Please design the lower seat between a vertical slide and its welded steel column. It carries the slide's weight and sets its height.

Take the slide's rear face, its underside and the column's middle as datums. The slide's bottom plate is 165 mm wide and 30 mm high. It has M10 threads in its rear face at ±72 mm, 15 mm above the underside. The column behind is 75 mm wide, and its front stands 16 mm behind the slide's rear face. A valve panel on the column has its top edge 18 mm below the slide's underside.

Downward load is 500 N, including the jolt at the end of travel. The overhung load also presses the plate back against the seat with 135 N. Fitters must be able to rest the slide in place before fastening it. The yearly need is 20, for a dry hall.

The seat must carry weight before any screw is in, so it has a ledge. The ledge stands 3 mm forward under the plate and is 12 mm high. The bearing stress is 500 / (165 × 3) = 1 MPa, and the screws need not carry the weight in shear. The ledge doesn't keep the slide upright, though. Even without the overhung load, the slide's weight lies about 30 mm in front of its rear face, and the ledge reaches only 3 mm, so a slide let go tips forward. Strap its top back to the column until all its screws are in.

The pad is milled from S235 flat bar, which welds to the column. Its face, ledge and holes are finished on the weldment, so the ledge is true after the heat of welding.

It is 178 mm wide, which supports the plate's full 165 mm. Of its 42 mm height, 30 mm backs the plate and 12 mm lies below, clear of the valve panel by 6 mm. The body is 16 mm thick. M10 screws enter from behind in 10.5 mm counterbores, beside the column.

CAD program (CadQuery, mm):

```python
"""Lower pad."""

import cadquery as cq

PAD_T = 16
LOWER_PAD_W = 178
LEDGE = 3
LOWER_PAD_H = 42
LEDGE_H = 12
PAD_SCREW_X = 72
END_T = 30
CLEARANCE = {3: 3.4, 4: 4.5, 5: 5.5, 6: 6.6, 8: 9, 10: 11}
COUNTERBORE = {4: (8, 4.5), 5: (10, 5.5), 6: (11, 7), 8: (14, 9), 10: (18, 10.5)}


def pad_spots(x, z):
    """Points on the ZX plane, as (z, x)."""
    return [(z, -x), (z, x)]


pad = (
    cq.Workplane("YZ")
    .polyline([
        (-LEDGE, -LEDGE_H),
        (PAD_T, -LEDGE_H),
        (PAD_T, LOWER_PAD_H - LEDGE_H),
        (0, LOWER_PAD_H - LEDGE_H),
        (0, 0),
        (-LEDGE, 0),
    ])
    .close()
    .extrude(LOWER_PAD_W / 2, both=True)
)

# Counterbored screw holes, from the back face
pad = (
    pad.copyWorkplane(cq.Workplane("ZX", origin=(0, PAD_T, 0)))
    .pushPoints(pad_spots(PAD_SCREW_X, END_T / 2))
    .cboreHole(CLEARANCE[10], *COUNTERBORE[10])
)

result = pad
```
